In a servo's gear train, one gear has to run directly above the motor, whose pinion is covered by a fixed hood. The gear rests on a 4.4 mm post, top face z = 0, and turns on a 1.99 mm pin that rises from it to a bush face at z = 5.05. The hood round the post is 7.2 mm across and ends at z = −1.45. An 11-tooth pinion of module 0.3, shifted +0.45, drives the gear at 9.0 mm centres, z = −4.35 to −2.35, with its own wheel just below. On the same neighbouring axis the gear drives a 35-tooth wheel of module 0.4, shifted −0.48, z = 2.4 to 4.9; between the two stands a 6.8 mm pinion. Pressure angle is 20° throughout. At stall it passes 0.44 N·m, and unloaded it turns at 540 rpm, greased, at up to 60 °C. Output: 50,000 gears a year.

The driving pinion lies beside the hood and the driven wheel well above it, so the gear becomes a hat. Its wheel hangs round the hood, and its small pinion stands on the crown.

The hollow is 8 mm wide and 4 mm deep, 0.4 mm clear of the hood all round. The hat is 10.4 mm outside, so its wall is 1.2 mm and it passes the neighbouring 6.8 mm pinion by 0.4 mm. A 1.6 mm roof carries the torque inward.

At 9.0 mm centres the wheel gets 49 teeth and the pinion 10. The wheel is 1.3 mm thick, which leaves 0.35 mm to the teeth above and below. The bore is 4.9 mm long and 2.02 mm wide, for free running.

At stall the small pinion takes 0.44 ÷ 0.002 = 220 N, so the gear is case-hardened steel. Metal injection moulding forms hat and pinion together; the wheel is then hobbed.

The part in CadQuery (millimetres):

```python
"""Second gear. Z = 0 is the underside of its wheel, 4 mm below the post's top face; the neighbouring axis lies toward -X."""

from math import acos, cos, pi, radians, sin, tan
import cadquery as cq


class Gear:
    def __init__(self, module, teeth, shift, backlash, addendum=1, pressure_angle=20, foot=0.3):
        self.module, self.teeth, self.shift, self.backlash = module, teeth, shift, backlash
        self.addendum, self.pressure_angle = addendum, pressure_angle
        self.foot = foot  # height of the root's arc, in modules


LEAD_IN = 0.3
MOTOR_Z = 24
PINION_BACKLASH = 0.01
FAST_BACKLASH = 0.06
PINION_ADDENDUM = 0.9  # leaves a land of 0.4 modules on the hardened tips
WHEEL_2 = Gear(0.3, 49, -0.45, FAST_BACKLASH)
PINION_2 = Gear(0.4, 10, 0.4, PINION_BACKLASH, PINION_ADDENDUM)
BORE_CHAMFER = 0.1
TOOTH_LEAD = 0.2
FAST_BORE_D = 2.02  # 0.03 wider than the pin, to run freely
END_PLAY = 0.15
LAYER_GAP = END_PLAY + 0.2  # between teeth that pass over each other
WHEEL_1_H, WHEEL_2_H, WHEEL_3_H, OUTPUT_FACE = 0.9, 1.3, 2.5, 4.4
DECK_BUSH_H = 2
DECK_BUSH_Z = MOTOR_Z
GEAR_1_Z = DECK_BUSH_Z + DECK_BUSH_H
WHEEL_2_Z = GEAR_1_Z + WHEEL_1_H + LAYER_GAP
GEAR_3_Z = WHEEL_2_Z + WHEEL_2_H + LAYER_GAP
TRAIN_TOP = GEAR_3_Z + OUTPUT_FACE + LAYER_GAP + WHEEL_3_H
HAT_D, HAT_BORE_D, HAT_DEPTH, HAT_ROOF = 10.4, 8, 4, 1.6
HALF_TOOTH = 180 / PINION_2.teeth  # turns a gap toward the neighbouring axis
SHOULDER_R = 0.3


def tip_radius(gear):
    return gear.module * (gear.teeth / 2 + gear.addendum + gear.shift)


def root_radius(gear):
    return gear.module * (gear.teeth / 2 - 1.25 + gear.shift)


def half_tooth(gear, r):
    """Half the angle, in radians, that a tooth takes up at radius r."""
    alpha, pitch_r = radians(gear.pressure_angle), gear.module * gear.teeth / 2
    thickness = gear.module * (pi / 2 + 2 * gear.shift * tan(alpha)) - gear.backlash
    roll = acos(min(1, pitch_r * cos(alpha) / r))
    return thickness / 2 / pitch_r + tan(alpha) - alpha - tan(roll) + roll


def polar(r, angle):
    return r * cos(angle), r * sin(angle)


def toothed(gear, turn=0):
    """The outline of a spur gear with a tooth on +X; one arc makes each root."""
    tip, root = tip_radius(gear), root_radius(gear)
    pitch, foot = 2 * pi / gear.teeth, root + gear.foot * gear.module
    start = max(foot, gear.module * gear.teeth / 2 * cos(radians(gear.pressure_angle)))
    radii = [start + (tip - start) * share for share in (0, 0.15, 0.4, 0.7, 1)]
    foot_angle = half_tooth(gear, foot)
    outline = cq.Workplane("XY").moveTo(*polar(foot, radians(turn) - foot_angle))
    for k in range(gear.teeth):
        middle = k * pitch + radians(turn)
        rising, falling = [[polar(r, middle + side * half_tooth(gear, r)) for r in radii] for side in (-1, 1)]
        if start > foot:
            outline = outline.lineTo(*rising[0])
        outline = (
            outline.threePointArc(rising[1], rising[2])
            .threePointArc(rising[3], rising[4])
            .threePointArc(polar(tip, middle), falling[4])
            .threePointArc(falling[3], falling[2])
            .threePointArc(falling[1], falling[0])
        )
        if start > foot:
            outline = outline.lineTo(*polar(foot, middle + foot_angle))
        outline = outline.threePointArc(polar(root, middle + pitch / 2), polar(foot, middle + pitch - foot_angle))
    return outline.close()


def turned(*profile):
    """A solid of revolution about Z from (radius, z) corners."""
    return cq.Workplane("XZ").polyline(profile).close().revolve(360, (0, 0), (0, 1))


def pinion(gear, start, end, turn=0):
    """Teeth between two heights, with a lead-in at the free end."""
    tip = tip_radius(gear)
    teeth = toothed(gear, turn).extrude(end - start).translate((0, 0, start))
    return teeth.intersect(turned((0, start), (tip + 0.1, start), (tip + 0.1, end - TOOTH_LEAD - 0.1), (tip - TOOTH_LEAD, end), (0, end)))


def pin_bore(diameter, start, end):
    r, lead = diameter / 2, BORE_CHAMFER
    return turned((0, start), (r + lead, start), (r, start + lead), (r, end - lead), (r + lead, end), (0, end))


crown, height = HAT_DEPTH + HAT_ROOF, TRAIN_TOP - WHEEL_2_Z
hat_bore = cq.Workplane("XY").circle(HAT_BORE_D / 2).extrude(HAT_DEPTH).faces(">Z").edges().fillet(SHOULDER_R)

result = (
    cq.Workplane("XY")
    .circle(HAT_D / 2)
    .extrude(crown)
    .faces(">Z")
    .edges()
    .chamfer(LEAD_IN)
    .union(toothed(WHEEL_2).extrude(WHEEL_2_H))
    .cut(hat_bore)
    .union(pinion(PINION_2, crown, height, HALF_TOOTH))
    .cut(pin_bore(FAST_BORE_D, HAT_DEPTH, height))
)
```
